- Closes the right end of a sealed SF6 tank in 24 kV switchgear. Indoors, no topping up in 30 years.
- Datum: the shell's front lower outer corner, y rearward, z up. The shell is 3 mm stainless steel, 308 deep and 780 high, with 6 mm outside radii at the front. The tank's back sheet closes it at y 308.
- Hot gas presses with 0.5 bar on a free span of 305 mm. An arc inside raises this to 2 bar before the tank's bursting disc opens.
- Live copper inside comes within 42 mm of the shell's end plane; 36 mm of gas must remain.
- The cabinet's side panel stands 11 mm outside that plane. It screws to three M5 weld nuts, 6 mm high, at (72, 764), (249, 764) and (10.5, 38).
- A relief duct runs under the tank. An 8 × 8 mm sponge strip, 4 to 12 mm below the floor, must seal it between this part and the side panel.
- 1,200 a year.

This wall has to hold 0.5 bar with nothing fixed across it. A 20 mm rib inside would leave 42 − 20 = 22 mm of gas to live copper, where 36 is asked, and the side panel leaves no depth for one outside. So the plate's own thickness does the work.

The 3 mm sheets round it are too thin to clamp it, so its edges count as hinged: 5 mm bends at 0.75 × 0.05 × 305² / 5² ≈ 140 MPa. Even with clamped edges, 3 mm would be at 0.5 × 0.05 × 305² / 3² ≈ 258 MPa, over the 210 MPa yield of 304. The 5 mm also leaves a gap of 6 mm to the side panel, which squeezes the 8 mm sponge by a quarter and suits the weld nuts.

When an arc raises the gas to 2 bar, the plate yields and bulges for good, but holds. At 210 MPa, 5 mm bears a full plastic moment of 1,312 N mm per mm and the 3 mm sheets round it 472. By yield lines, the free 305 × 774 mm then give way at 12.6 × (1,312 + 472) / 305² ≈ 0.24 MPa, or 2.4 bar.

It is a flat laser-cut blank of 304, like the shell it is welded to, so there is no bend or die to pay for. The lower edge runs 12 mm past the tank's floor as a skirt that backs the sponge. The top front corner has the shell's 6 mm radius, so the weld follows one line.

CAD program (FreeCAD, mm):

```python
"""Tank end. Thicker than the rest, as the live copper beside it leaves no room for stiffeners.
y and z count from the cabinet's front and floor: the brief's datum lies at y 345, z 260. x runs outward from the shell's end plane."""

import FreeCAD as App
import Part
from FreeCAD import Vector

TANK_Y = (345, 656)
TANK_Z = (260, 1040)
WALL = 3
END_WALL = 5
BACK_Y = TANK_Y[1] - WALL
SKIRT_Z = TANK_Z[0] - 12


def end_wall(t):
    front_y = TANK_Y[0] + 0.5
    wall = Part.makeBox(t, BACK_Y - front_y, TANK_Z[1] - SKIRT_Z, Vector(0, front_y, SKIRT_Z))
    corner = Vector(t / 2, front_y, TANK_Z[1])
    edges = [e for e in wall.Edges if e.CenterOfMass.distanceToPoint(corner) < 0.01]
    return wall.makeFillet(2 * WALL, edges)


result = end_wall(END_WALL)
Part.show(result)
```
